Four tubular legs carry a drone's hub, and each meets the level underside of the hub plate at 20 degrees from upright. Design the piece that joins leg and plate.

Datum: the point where the leg's axis meets the plate.
- Leg: 25 mm tube. It ends 19.1 mm from the datum, measured along its axis.
- An M4 cross bolt holds it, fore and aft, 39.1 mm from the datum.
- Three M4 screws come down through the plate: one 14 mm inboard, and one 15 mm in front and behind. "Inboard" is towards the machine's middle, the side to which the leg leans as it rises.
- The plate gives a seat of 24 mm radius round the datum.
- In flight the tank pulls on the leg with up to 200 N; a landing pushes with about as much.
- Left and right, front and rear should use the same piece. 1,200 a year, washed daily.

The loads are small; the angle is the problem. I turn the piece about the leg's axis from 6061 bar and then mill its top at 20 degrees, which is simpler than boring a tilted hole in a block.

The bore is 25.1 mm and 35 mm deep, enough to hold the leg straight on both sides of its bolt. The sleeve round it is 29 mm wide, which leaves a wall of about 2 mm. Above it a cone spreads to a 46 mm flange. Cut at 20 degrees, its face is 49 mm long and stands 0.5 mm past the plate's seat at the outboard edge, which does no harm.

The slanted cut makes the flange a wedge, thickest inboard and only about 7.6 mm at the outboard edge. The screws' threads are 10 mm deep, and the pattern puts them inboard and at the sides, where there is metal for them. They are tapped square to the slanted face.

The piece is symmetrical front to rear, so turning it round makes it fit all four corners.

The model, in CadQuery:

```python
"""Leg socket. Its slanted top seats under the bottom plate."""

import math
import cadquery as cq

ARM_Z = 640  # arm axes over the floor
CLEAR = {3: 3.4, 4: 4.5, 6: 6.6}  # clearance holes
PLATE_T = 2
PLATE_GAP = 50
FLOOR_Z = -PLATE_GAP / 2
BELLY_Z = FLOOR_Z - PLATE_T
FOAM_D = 38
LEG_D = 25
LEG_LEAN = 20
TEE_WALL = 3
SKID_Z = FOAM_D / 2
COS = math.cos(math.radians(LEG_LEAN))
SIN = math.sin(math.radians(LEG_LEAN))
LEG_TOP = (ARM_Z + BELLY_Z - SKID_Z) / COS
LEG_FROM = 13
LEG_L = 600
LEG_BOLT_IN = 20
SOCKET_SCREWS = ((-14, 0), (0, -15), (0, 15))


def half_section(*steps):
    """The section of a round piece, from (diameter, z) corners."""
    return cq.Workplane("XZ").polyline([(d / 2, z) for d, z in steps]).close()


LEG_BOLTS = (LEG_FROM + LEG_BOLT_IN, LEG_FROM + LEG_L - LEG_BOLT_IN)
LEG_BORE = LEG_D + 0.1
LEG_RING = LEG_D + 2 * TEE_WALL
LEG_SPAN = LEG_RING - 2
SOCKET_SEAT, SOCKET_MOUTH, SOCKET_FLANGE_D, SOCKET_NECK, SOCKET_TOP, SOCKET_TAP = LEG_FROM + LEG_L - LEG_TOP, -54, 46, -16, 9, 10
SOCKET_OUTSIDE = ((LEG_SPAN - 1, SOCKET_MOUTH), (LEG_SPAN, SOCKET_MOUTH + 0.5), (LEG_SPAN, SOCKET_NECK - 5), (SOCKET_FLANGE_D, SOCKET_NECK), (SOCKET_FLANGE_D, SOCKET_TOP))
SOCKET_INSIDE = ((LEG_BORE + 1, SOCKET_MOUTH), (LEG_BORE, SOCKET_MOUTH + 0.5), (LEG_BORE, SOCKET_SEAT))
UPRIGHT = cq.Plane(origin=(0, 0, 0), xDir=(COS, 0, -SIN), normal=(SIN, 0, COS))  # the floor's axes, as a leg sees them

above = cq.Workplane(UPRIGHT).rect(200, 200).extrude(100)
taps = cq.Workplane(UPRIGHT).pushPoints(SOCKET_SCREWS).circle(4 / 2).extrude(-SOCKET_TAP)  # M4
cross_hole = (
    cq.Workplane("XZ", origin=(0, 0, LEG_BOLTS[1] - LEG_TOP))
    .circle(CLEAR[4] / 2)
    .extrude(40, both=True)
)

socket = (
    half_section(*SOCKET_OUTSIDE, (0, SOCKET_TOP), (0, SOCKET_SEAT), *SOCKET_INSIDE[::-1])
    .revolve(360, (0, 0, 0), (0, 1, 0))
    .cut(above)
    .cut(taps)
    .cut(cross_hole)
)

result = socket
```
